- Top or bottom cross-member of a three-phase transformer core. It leads the flux between three legs with little loss and hum.
- Flux: 3.75 V a turn at 50 Hz, at about 1.5 T.
- Legs: 85 wide, 138 deep, 205 apart. The outer ones end in 45° mitres; the centre one ends in a 90° point.
- Datum: middle of the edge away from the legs. Two M8 bolts in 10 mm insulating sleeves cross the member 80 to each side and 27 in from that edge.
- Steel channels press both faces with 24 kN.
- On the top member, a copper earthing strip, 30 wide and 0.5 thick, is tucked 40 deep into that edge, 45 to one side and 12 from one face.
- The top member goes on by hand after the coils are in place.
- We need 600 a year, without press tools.

The flux of each leg has to turn into this member, so it gets the legs' own section, 85 x 138. That holds about 113 cm² of steel, and 3.75 / (4.44 × 50 × 0.0113) = 1.5 T.

It is stacked from 0.3 mm grain-oriented strips, sheared to length. This steel carries flux best along its grain, so the ends are cut at 45° and flux changes direction only at the joint. The strip is 495 long on the outer edge and 325 on the inner. A V-notch, 42.5 deep, takes the centre leg's point and leaves the outer half of the strip unbroken.

One strip shape serves throughout. Books of 20 sheets, 6 mm thick, lie 5 mm to the left and right in turn, so neighbouring books bridge each joint by 10 mm. The bolt holes must still line up, so each strip has them 75 and 85 from its middle, and every other book is turned over, end for end. That makes 23 books to lace by hand.

The sleeve holes are 11 across. Beside them the flux density rises to 1.5 × 85 / 74 = 1.7 T, over a short length. The earthing strip needs only two sheets parted.

The model, in FreeCAD:

```python
"""Yoke. Its long edge lies on z = 0; the V-notch takes the centre leg, and the holes beside it the sleeved bolts."""

import FreeCAD as App
import Part
from FreeCAD import Vector

SIDES = (-1, 1)
LEG_W = 85
STACK = 138
WINDOW_W = 120
LAP = 10
BOOK_T = 6
LEG_PITCH = LEG_W + WINDOW_W
CORE_W = 2 * LEG_PITCH + LEG_W
CLAMP_H = 80
CLAMP_PROUD = 13
YOKE_BOLT_X, YOKE_HOLE = 80, 11  # M8 through the yoke beside the centre leg's mitre, 6 kN each (10 N m)
FRAME_EARTH_X = -45  # the earthing strip's place once the top member is turned over, legs down; here it is at +45
EARTH_STRIP_W = 30
EARTH_STRIP_T = 0.5
EARTH_STRIP_TUCK = 40
EARTH_STRIP_Y = STACK / 2 - 2 * BOOK_T


def lamination_stack(outline):
    """Sheared strips with 45 degree ends, stacked along y in books that lie half a lap to one side and the other."""
    books = []
    for k in range(STACK // BOOK_T):
        y = STACK / 2 - k * BOOK_T
        points = [Vector(x, y, z) for x, z in outline(SIDES[k % 2] * LAP / 2)]
        face = Part.Face(Part.makePolygon(points + points[:1]))
        books.append(face.extrude(Vector(0, -BOOK_T, 0)))
    return books[0].multiFuse(books[1:]).removeSplitter()


end, half = CORE_W / 2, LEG_W / 2
strip = [(-end, 0), (end, 0), (end - LEG_W, LEG_W), (half, LEG_W), (0, half), (-half, LEG_W), (LEG_W - end, LEG_W)]
yoke = lamination_stack(lambda shift: [(x + shift, z) for x, z in strip])
for s in SIDES:
    yoke = yoke.cut(Part.makeCylinder(
        YOKE_HOLE / 2, STACK, Vector(s * YOKE_BOLT_X, -STACK / 2, CLAMP_H / 2 - CLAMP_PROUD), Vector(0, 1, 0)))
# two sheets part for the earth strip; drawn as a slit
yoke = yoke.cut(Part.makeBox(
    EARTH_STRIP_W, EARTH_STRIP_T, EARTH_STRIP_TUCK, Vector(-FRAME_EARTH_X - EARTH_STRIP_W / 2, EARTH_STRIP_Y, 0)))

result = yoke
Part.show(result)
```
